Molten plastic doesn't grip bare aluminium well, so the heated bed of a 3D printer needs a surface on top that prints stick to and that is thrown away when worn.

- The bed is a flat aluminium plate, 220 mm square, and reaches 110 °C.
- M3 button heads, 5.7 mm across, stand on it at the corners of a 209 mm square.
- The nozzle prints 100 mm either way from the bed's middle along one side; along the other, 101 mm one way and 99 mm the other. All of that must be covered.
- Heat has to pass through, and the surface has to stay flat.
- The owner peels off the old one and sticks on a new one.
- 20,000 a year, plus spares.

Polycarbonate film suits this: it stays stiff at 110 °C, as it softens only near 145 °C. At 0.25 mm it hardly holds back the heat. Adhesive over its whole back, which the program doesn't draw, must hold it flat at 110 °C: heated from 20 °C, the film grows about 0.9 mm more than the plate across its width, and would bulge if it lay loose. It is cut on a steel-rule die, a cheap tool that also makes the spares.

The outline is a 219 mm square, 0.5 mm inside the bed's edge all round, so that a slightly crooked sheet doesn't overhang. The corners are the tight spot. They have to miss the screw heads and still cover the printed square. Cutting them off by 16 mm leaves 1.4 mm to the heads and 1.4 mm beyond the outermost printed corner, so a sheet stuck on 0.5 mm off both ways still has 0.7 mm to spare at either. An 18 mm cut would leave 2.8 mm to the heads but just touch the printed corner, and the same crooked sheet would leave that corner bare by 0.7 mm. A cut over 18 mm would lose print area even on a straight sheet; one under 14 mm would run into the heads. The cut corners are rounded by 1 mm, so they don't lift easily.

CAD program (CadQuery, mm):

```python
"""Print sheet."""

import cadquery as cq

BED_W = 220
FILM_T = 0.25
FILM_CLIP = 16

film = (
    cq.Workplane("XY")
    .box(BED_W - 1, BED_W - 1, FILM_T, centered=(True, True, False))
    .edges("|Z")
    .chamfer(FILM_CLIP)
    .edges("|Z")
    .fillet(1)
)

result = film
```
